This plate takes the heat of the second processor in a server blade and hands it to a set of copper fins. Everything is measured from the centre of the processor's lid.

The lid is 38 x 38 mm and gives off 130 W. Four sprung screws with 5 mm shoulders pass through the plate at ±28 mm across the air stream and ±47 mm along it, and each presses with 55 N. Memory latches stand 43.1 mm away on both sides. Along the air there is 70 mm of room behind, but only 56 mm ahead, where a socket has to stay open for the drives' adapter board. The fins are soldered on top: 26 mm high, 81.9 mm wide in all, and up to 109 mm long. The cover's inside is 31.2 mm above the lid.

Grease fills the joint to the lid, so that face has to be flat. Air arrives at about 40 °C. We build 20,000 blades a year, with one plate each.

Heat must spread from 38 mm square to the whole fin field, in a thin plate. Copper spreads it well and solders readily to the fins.

The plate measures 82 x 110 mm, which carries the full fin field and stays 2.1 mm clear of the latches. At 2.9 mm thick, plate and fins together reach 28.9 mm, under the cover at 31.2 mm.

The springs pull the ends down over the lid's edge. Two screws at 55 N, 28 mm beyond that edge, give 110 x 28 / 115 = 27 MPa in the bare plate. The fins stiffen it further.

It is pierced and blanked from plate 3.0 mm thick, and then 0.1 mm is faced off the processor's side, because blanking doesn't leave it flat enough for a thin film of grease. The four holes are 5.4 mm, so the shoulders slide freely. The corners have 2 mm radii.

The part in FreeCAD (millimetres):

```python
"""Rear sink base."""

import FreeCAD as App
import Part
from FreeCAD import Vector

STUDS = [(x, y) for x in (-28, 28) for y in (-47, 47)]  # LGA2011 narrow pattern, M4 on 56 x 94
BASE_HALF = 41
BASE_T = 2.9

base = Part.makeBox(2 * BASE_HALF, 110, BASE_T, Vector(-BASE_HALF, -55, 0))
upright = [e for e in base.Edges if abs(e.tangentAt(e.FirstParameter).z) > 0.99]
base = base.makeFillet(2, upright)

holes = [Part.makeCylinder(2.7, BASE_T, Vector(x, y, 0)) for x, y in STUDS]
result = base.cut(holes)

Part.show(result)
```
